Four of these carry the upper body of a mobile robot above its chassis, standing on a rectangle of 150 by 124 mm. Each joins a 5 mm steel deck below to a 4 mm stainless floor above, with the facing surfaces 205 mm apart; both plates have 9 mm clearance holes on the column's axis, and are reached only from their far sides. A screwdriver comes down parallel to the column, 20 mm from its axis, and needs 8 mm of radius. The worst load is about 100 N of weight plus 143 N from a push on the body, with 13 N of side force. The space is dry below and may see peroxide mist near the top. The shop needs 600 a year.

Both plates are screwed from outside, so the column is a plain bar, 205 mm long, with an M8 thread in each end. The threads are 20 mm deep in 24 mm core holes, which leaves room below the screw's tip.

Strength does not set the diameter: 243 N on 314 mm² is under 1 MPa, and 13 N at 205 mm bends it to about 3 MPa. The clamped face does. A 20 mm bar with 0.5 mm chamfers bears on 220 mm² round a 9 mm hole, or 45 MPa at a screw preload of 10 kN. A 14 mm bar would leave 69 mm² and 145 MPa, which steel still bears, but a rim only 2 mm wide would hold the body less squarely. At 20 mm the driver still has 10 mm beside it.

Free-cutting steel is faced and tapped on a lathe with no other work. Equal lengths matter most, because they set the body upright. Zinc, 8 microns thick, protects the surface.

The part in OpenSCAD (millimetres):

```openscad
// Column.

$fn = 96;

CORE = 6.8;
UPPER_Z = 186;
UPPER_T = 5;
UPPER_TOP = UPPER_Z + UPPER_T;
COLUMN_D = 20;
FRAME_T = 4;
FRAME_TOP = 400;

d = COLUMN_D;
length = FRAME_TOP - FRAME_T - UPPER_TOP;
thread = 8;
chamfer = 0.5;
eps = 0.01;

// Of the thread and of its core hole.
thread_depth = min(2.5 * thread, length / 2 - 4.5);
core_depth = thread_depth + thread / 2;

module rod(d, z0, z1) {
    translate([0, 0, z0])
        cylinder(d = d, h = z1 - z0);
}

module chamfered_rod(d, length, c) {
    rotate_extrude()
        polygon([
            [0, 0],
            [d / 2 - c, 0],
            [d / 2, c],
            [d / 2, length - c],
            [d / 2 - c, length],
            [0, length]
        ]);
}

difference() {
    chamfered_rod(d, length, chamfer);
    for (hole = [[thread, thread_depth], [CORE, core_depth]]) {
        rod(hole[0], -eps, hole[1]);
        rod(hole[0], length - hole[1], length + eps);
    }
}
```
